- Needed: 40 a year, one under each motor of a 14.5 g quadcopter.
- It carries the motor's rear face and gives the motor's holder a flat base to be glued to.
- Datum: the motor axis, and the top of the thin plate that the piece stands on.
- Through that plate rise two crossed beam tabs, each 5 mm long, 0.8 mm thick and 1.3 mm high, at 45 degrees to the line toward the craft's middle. They must not touch the motor.
- Motor: 6 mm across. Two 0.4 mm leads leave its rear face and must get out toward the craft's middle, through a gap 2 mm wide.
- A holder 8.2 mm across stands on top, round the motor.
- Load: 1.8 N downward on landing.

The beam tabs already stand where the motor must go, so I let them do the locating. Crossed slots, 5.2 x 1.0 mm, drop over the tabs and both centre the disc and stop it turning. The 0.2 mm of play takes glue.

Thickness follows from the tabs. They rise 1.3 mm, so a 1.5 mm sheet keeps the motor 0.2 mm clear of them and gives the leads depth to turn in. The disc is 8.2 mm across to match the holder, which leaves 1.5 mm of wood outside the slot ends. A 2 mm slit from the centre to the inner edge lets the leads out.

It is a flat outline with no fine depth, so I laser-cut it from plywood. Under 1.8 N the wood is barely loaded.

The model, in CadQuery:

```python
"""Seat ring. Centred and clocked by the beam tabs; the motor's rear cap stands on it."""

import cadquery as cq

WOOD = 0.8                                  # thickness of the beam tabs
SLOT_PLAY = 0.2                             # filled by the epoxy
LAP_TAB = (5, 1.7)                          # beam tab: length, and height from the beam's edge, of which 0.4 lies in the plate
COLLAR_D = 8.2
SEAT_T, LEAD_GAP = 1.5, 2                   # thickness; the leads' gap, which runs on through the holder above and the plate below


def keyway():
    """The crossed slots for the beam tabs, and the slit toward the drone's middle, at -x."""
    slot = cq.Workplane("XY").rect(LAP_TAB[0] + SLOT_PLAY, WOOD + SLOT_PLAY).extrude(SEAT_T)
    slit = cq.Workplane("XY").center(-COLLAR_D / 2, 0).rect(COLLAR_D, LEAD_GAP).extrude(SEAT_T)
    return (
        slot.rotate((0, 0, 0), (0, 0, 1), 45)
        .union(slot.rotate((0, 0, 0), (0, 0, 1), 135))
        .union(slit)
    )


ring = cq.Workplane("XY").circle(COLLAR_D / 2).extrude(SEAT_T).cut(keyway())

result = ring
```
